This is the hard inner part of a robot thumb's tip, between its metal frame and a soft pad that is moulded onto it. Labs replace core and pad together with one small screw. We build 120 hands a year, one thumb each.

From the end joint's axis, z toward the tip, y toward the pad: the frame has a platform 10.6 wide, y = -4 to 3.5, its top at z = 9. A tenon 3 thick, y = -4 to 1, goes on to z = 13.3, its end corners rounded to 1.5 and its foot filleted to 1.3 on the pad side, with an M1.6 thread across it at y = -1.5, z = 11.3. The fork of the segment before is 11.5 wide, 5.5 in radius, and the joint bends 80 degrees toward the pad. The flanges of the fork's bushes, 5.5 in diameter, make it 12.5 wide at the axis. With the joint straight, the fork has a hollow of radius 2.7 about y = 5.9, z = -5.4, into which the tip folds. The 0.7 mm tendon that bends the joint then runs at x = 2.3 from a stop at y = 3.5, z = -8.7 to the pad side of the tip frame's pulley, whose pitch radius is 5.

The thumb may be 17 mm wide at the joint and 25 long. The pad takes 10 N at z = 17 and must hold without a bond.

It is a thin hood with a mortise inside, awkward to cut and easy to print, so PA12 from the powder printer.

The core sits on the platform and takes the tenon in a slot 0.2 mm wider than it. The M1.6 screw comes in from the side, through a counterbore, and draws one wall of the slot onto the tenon, which takes up that play. The 10 N press then goes into platform and tenon, and the screw only clamps.

Below z = 7.4 the hood is hollow for the fork, 11.9 wide, and 13.1 near the joint, where its side walls go down to about 0.9 mm. The pad side is cut back at a slant from z = 1 so that the joint can bend. That clears the fork, but not the tendon that bends the joint: without a notch, the lower edge of the pad-side wall meets it from about 69 degrees, and at 80 degrees stands about 0.8 mm into its path. So a notch goes right through that wall, from x = 1.3 to 3.3 and up to z = 4.6, its corners rounded to 0.8. At 80 degrees the tendon is more than 0.5 mm clear of the notch's top and sides, and so rubs on no edge.

Above z = 9.5 the core narrows from front to back to a ridge at 17.6, which leaves the pad its thickness. Two 2 mm holes through the ridge, 3.8 either side of centre, fill with pad material and lock it on.

The model, in CadQuery:

```python
"""Thumb core."""

import cadquery as cq

TIP_L = 22.5
FRAME_W = 11.5
FRAME_R = 5.5
TONGUE_T = 3
CORNER = 1.3
PLATFORM_W, PLATFORM_Y, PLATFORM_Z = 10.6, (-4, 3.5), (7.4, 9)  # the tip frame's seat for its core
TENON_Y, TENON_TOP, TIP_SCREW = (PLATFORM_Y[0], 1), 13.3, (5, -1.5, 11.3)  # one screw from the side holds the core, so a worn pad is changed with the joint whole
THUMB_TIP = ((-8, -2), (-7.7, 9), (-6.3, 18), (-1.8, TIP_L + 0.5), (2.9, 19), (5.6, 11), (6.7, -2)), ((7.9, -3), (6.9, 9), (4, 24))
TIP_START = 1
PAD_END = 9.5
TENDON_WAY = (1.3, 3.3), (0, 4.6)  # x and z of the notch for the tendon that bends the joint
PAD_KEY_D, PAD_KEYS = 2, [(-3.8, 14.2), (3.8, 14.2)]  # holes through the core, which the pad fills
CLEAR = {1.6: 1.8, 2: 2.2, 2.2: 2.4, 2.5: 2.7, 3: 3.4, 6: 6.6}
HEAD_ROOM = {1.6: 3.3, 2: 4.4, 3: 5.9, 6: 11}


def mirrored(half):
    return [*half, *[(-u, v) for u, v in reversed(half)]]


def block(x, y, z):
    size = (b - a for a, b in (x, y, z))
    return cq.Workplane("XY", origin=(x[0], y[0], z[0])).box(*size, centered=False)


def tip_skin(side_view, back_view):
    side = (
        cq.Workplane("YZ")
        .spline(side_view, tangents=[(0, 1), (0, -1)])
        .close()
        .extrude(9, both=True)
    )
    points = mirrored(back_view)
    back = (
        cq.Workplane("XZ")
        .moveTo(*points[0])
        .threePointArc(points[1], points[2])
        .lineTo(*points[3])
        .threePointArc(points[4], points[5])
        .close()
        .extrude(12, both=True)
    )
    skin = side.intersect(back)
    skin = skin.edges().filter(lambda e: e.Length() > 30).fillet(2.1)
    return skin.intersect(block((-12, 12), (-12, 12), (TIP_START, 30)))


def core_outline():
    """Side view of the tip's black core, over which the pad wraps."""
    return (
        cq.Workplane("YZ")
        .spline([(-5.6, PAD_END), (-4.6, 15), (-2, 17.6), (1.3, 15), (3.5, PAD_END)])
        .lineTo(9, PAD_END)
        .lineTo(9, 0)
        .lineTo(-5.9, 0)
        .lineTo(-5.9, 4)
        .close()
    )


core = tip_skin(*THUMB_TIP).intersect(core_outline().extrude(12, both=True))

# room for the fork
fork_x = FRAME_W / 2 + 0.2
core = core.cut(block((-fork_x, fork_x), (-7, 4.6), (0, PLATFORM_Z[0])))
core = core.cut(
    cq.Workplane("XY")
    .polyline(mirrored([(6.55, -7), (6.55, 4.2), (5.9, 5.6)]))
    .close()
    .extrude(4.2)
)

# mitre for the joint's travel
core = core.cut(
    cq.Workplane("YZ")
    .polyline([(-0.5, 0.9), (9, 3.9), (9, 0.9)])
    .close()
    .extrude(12, both=True)
)

# the tendon crosses the pad-side wall here once the joint is well bent
core = core.cut(block(TENDON_WAY[0], (0, 9), TENDON_WAY[1]).edges("|Y").fillet(0.8))

core = core.cut(
    block(
        (-PLATFORM_W / 2 - 0.1, PLATFORM_W / 2 + 0.1),
        (PLATFORM_Y[0] - 0.1, PLATFORM_Y[1] + 0.1),
        (4, PLATFORM_Z[1]),
    )
)

# mortise; the screw draws one of its walls onto the tenon
mortise = (
    block(
        (-TONGUE_T / 2 - 0.2, TONGUE_T / 2),
        (TENON_Y[0] - 0.1, TENON_Y[1] + 0.1),
        (4, TENON_TOP + 0.2),
    )
    .edges("|X")
    .fillet(1.5)
)
corner = (
    cq.Workplane("YZ", origin=(TONGUE_T / 2, 0, 0))
    .polyline([
        (TENON_Y[1], PLATFORM_Z[1]),
        (TENON_Y[1] + CORNER + 0.1, PLATFORM_Z[1]),
        (TENON_Y[1], PLATFORM_Z[1] + CORNER + 0.1),
    ])
    .close()
    .extrude(-TONGUE_T - 0.2)
)
core = core.cut(mortise.union(corner))

core = core.cut(
    cq.Workplane("XZ", origin=(0, -9, 0))
    .pushPoints(PAD_KEYS)
    .circle(PAD_KEY_D / 2)
    .extrude(-18)
)
core = core.cut(cq.Workplane("YZ", origin=TIP_SCREW).circle(CLEAR[1.6] / 2).extrude(-TIP_SCREW[0]))
core = core.cut(cq.Workplane("YZ", origin=TIP_SCREW).circle(HEAD_ROOM[1.6] / 2).extrude(FRAME_R))

result = core
```
